- Helps an upright steel compressor shell to shed heat into passing fan air.
- The shell is a 140 mm cylinder, at up to about 90 °C. The air is at about 45 °C and flows across it.
- Ten fins sit above one another at 13 mm pitch, within a plain band of 130 mm.
- Measured from the shell's axis, the nearest neighbour is an upright pipe whose surface is 128 mm away. The shell can rock by a few millimetres.
- The shell is sealed and already filled with its motor, so its wall can't be welded or heated.
- 3,000 a year.

With no welding allowed, heat must cross a glued joint, and that joint needs area. Each fin is a flat ring with a collar 12 mm high, which nearly fills the 13 mm pitch. Its bore of 140.4 leaves 0.2 mm all round for heat-conducting glue. The bend curves away from the shell over the lowest 4 mm, so only 8 mm of each collar is glued, or 0.035 m² for all ten. Through glue of 1 W/(m K), 100 W still cost only about 0.6 K.

The outside diameter of 220 leaves 18 mm to the nearest pipe for rocking. Ten rings offer about 0.45 m², eight times the 0.057 m² of the bare band.

The sheet is soft aluminium 3003-O, 1 mm thick. Drawing stretches the collar's edge by about 16%, which is too much for half-hard 3003-H14: it breaks at about 8% in a tensile test, so the edge would be likely to split. The soft sheet stretches by about 30% and conducts at least as well. Its flat ring dents more easily, but bears only its own weight. The first collars still need a trial. The ring is cut flat, and a punch then draws the collar through a die, with a 3 mm inside bend. At 3,000 a year that simple tool is worth having.

The model, in build123d:

```python
"""Shell fin, of soft aluminium sheet 3003-O: drawing stretches its collar's edge by about 16%."""

from build123d import *

PLAY = 0.2
SHELL_R = 70
SHELL_FIN_D = 220
SHELL_FIN_PITCH = 13
SHELL_FIN_R, SHELL_FIN_T, SHELL_FIN_BEND, SHELL_FIN_COLLAR = SHELL_R + PLAY, 1, 3, SHELL_FIN_PITCH - 1

r, t, bend, collar = SHELL_FIN_R, SHELL_FIN_T, SHELL_FIN_BEND, SHELL_FIN_COLLAR
with BuildPart() as fin:
    with BuildSketch(Plane.XZ):
        with BuildLine():
            FilletPolyline((SHELL_FIN_D / 2, 0), (r, 0), (r, collar), radius=bend + t)
            FilletPolyline((SHELL_FIN_D / 2, t), (r + t, t), (r + t, collar), radius=bend)
            Line((r, collar), (r + t, collar))
            Line((SHELL_FIN_D / 2, 0), (SHELL_FIN_D / 2, t))
        make_face()
    revolve(axis=Axis.Z)

result = fin.part
```
